Needed: 40,000 a year, four per quadcopter, each able to serve at any corner. The arm carries one motor. Datum: the frame's centre, X along the arm.

- Motor axis at X = 219.2 mm, with four M3 screws on circles of 16 to 19 mm at 45° to X. Clear a 5.5 mm shaft end.
- Thrust is 39 N upward; the motor may rise 5 mm.
- Two flat plates clamp the root. The upper one's edge crosses the centreline at X = 53.
- M3 screws pass up through plates and arm at (40, 0) and (21.64, 0), plus one at (17.68, 10.61) or (17.68, −10.61), depending on the corner. Each pulls with about 1,170 N, and the arm must back up its 5.5 mm head and nut.
- Identical arms lie at 90° on both sides, in the same layer.
- Mass: 50 g at most.
- Outdoor use; finish in one clamping.

Stiffness for weight decides this part, so it is routed from 6 mm twill carbon-epoxy at 55 GPa, with fibres along the arm. Beyond the plate, a 166 mm cantilever of 19 mm effective width rises 39 × 166³ / (3 × 55,000 × 342) = 3.2 mm. At 5 mm thick it would rise 5.5 mm; at 8 mm the arm would weigh 56 g instead of 42 g.

The width tapers from 23.4 mm to 14 mm because the bending moment falls towards the motor. Stress at the outer screw hole is about 60 MPa.

The root is a spearhead with 45° sides, set back to leave 0.3 mm between neighbours. Its two wings are rounded about the side screws, with 3.25 mm of wall round each hole. Drilling both makes one arm fit every corner.

The pad spreads to 28 mm, leaving nearly 5 mm outside the motor slots. The shaft hole is 6.5 mm. Lead-ins of 0.3 mm are all on the underside, where the screws enter.

CAD program (CadQuery, mm):

```python
"""Arm."""

from math import sqrt
import cadquery as cq

ARM_T = 6  # a frame's four arms are cut side by side from one sheet, so that the clamp grips them alike
LEAD_IN = 0.3  # in the underside, where the screws enter
HOLE_D = 3.2  # ISO 273 fine, M3
SLOT_W = 3.2  # every slot that takes an M3 screw
MOTOR_SPACING = 310
MOTOR_R = MOTOR_SPACING / sqrt(2)
STACK = 30.6  # hole square of the controller and motor driver boards, M3
POST_R = STACK / sqrt(2)
STANDOFF_R = 40  # inner standoffs, on the arms' centrelines
PAIR_Y = 5  # with CLAMP_X, a clamp screw's place in the frame's own axes, which lie at 45 degrees to the arm
CLAMP_X = 20
ROOT_W = 23.4  # at the heel, where the taper starts
ROOT_PLAY = 0.3  # between the 45 degree faces of neighbouring roots
POINT_R, HEEL_R = 2, 3
NECK_W, NECK_R = 14, 4
PAD_W = 29  # over the lobes, before they are rounded
LOBE_X, LOBE_R = 9, 2  # each side of the motor axis
FLANK_W = 24.5  # across the hollow flanks
NOSE_R = 5
SHAFT_HOLE_D = 6.5
MOTOR_CIRCLES = (16, 19)  # motor mount: 4 x M3 on circles of 16 to 19
TIP_HOLE_D, TIP_HOLE_X = 6, 16.3
WING_X, WING_Y = (CLAMP_X + PAIR_Y) / sqrt(2), (CLAMP_X - PAIR_Y) / sqrt(2)  # a clamp screw's place on its arm
WING_R = PAIR_Y - ROOT_PLAY / 2
ARM_HOLES = [(STANDOFF_R, 0), (POST_R, 0), (WING_X, WING_Y), (WING_X, -WING_Y)]  # both wings are drilled, so that one arm fits every corner


def nearest(part, *points):
    """The part's upright edges at these points."""
    uprights = part.edges("|Z")
    return part.newObject(
        [uprights.edges(cq.selectors.NearestToPointSelector((x, y, ARM_T / 2))).val() for x, y in points]
    )


def screw_hole_mouths(face):
    return face.edges("%CIRCLE").filter(lambda edge: edge.IsClosed() and abs(edge.radius() - HOLE_D / 2) < 0.01)


def diagonal_slots(plane, near, far, width):
    """Four slots at 45 degrees, whose ends' centres lie near and far from the middle."""
    return plane.polarArray((near + far) / 2, 45, 360, 4).slot2D(far - near + width, width)


point = (ROOT_PLAY / sqrt(2), 0)
wing = (WING_X, WING_Y + WING_R * sqrt(2))
heel = (wing[0] + wing[1] - ROOT_W / 2, ROOT_W / 2)
rear_lobe, front_lobe = (MOTOR_R - LOBE_X, PAD_W / 2), (MOTOR_R + LOBE_X, PAD_W / 2)
neck = (rear_lobe[0] - (PAD_W - NECK_W) / 2, NECK_W / 2)
nose = (front_lobe[0] + PAD_W / 2, 0)


def both(*points):
    return [(x, side * y) for x, y in points for side in (1, -1)]


arm = (
    cq.Workplane("XY")
    .moveTo(*point)
    .lineTo(*wing)
    .lineTo(*heel)
    .lineTo(*neck)
    .lineTo(*rear_lobe)
    .threePointArc((MOTOR_R, FLANK_W / 2), front_lobe)
    .lineTo(*nose)
    .mirrorX()
    .extrude(ARM_T)
)
arm = nearest(arm, *both(neck)).fillet(NECK_R)
arm = nearest(arm, *both(rear_lobe, front_lobe)).fillet(LOBE_R)
arm = nearest(arm, nose).fillet(NOSE_R)
# the root is a spearhead, whose wings fill the clamp under the clamp screws' heads and nuts
arm = nearest(arm, point).fillet(POINT_R)
arm = nearest(arm, *both(wing)).fillet(WING_R)
arm = nearest(arm, *both(heel)).fillet(HEEL_R)

motor_mount = cq.Workplane("XY", origin=(MOTOR_R, 0, 0))
arm = arm.cut(diagonal_slots(motor_mount, MOTOR_CIRCLES[0] / 2, MOTOR_CIRCLES[1] / 2, SLOT_W).extrude(ARM_T))
arm = (
    arm.faces(">Z")
    .workplane(origin=(0, 0, 0))
    .pushPoints([(MOTOR_R, 0)])
    .hole(SHAFT_HOLE_D)
    .pushPoints([(MOTOR_R + TIP_HOLE_X, 0)])
    .hole(TIP_HOLE_D)
    .pushPoints(ARM_HOLES)
    .hole(HOLE_D)
)
arm = screw_hole_mouths(arm.faces("<Z")).chamfer(LEAD_IN)

result = arm
```
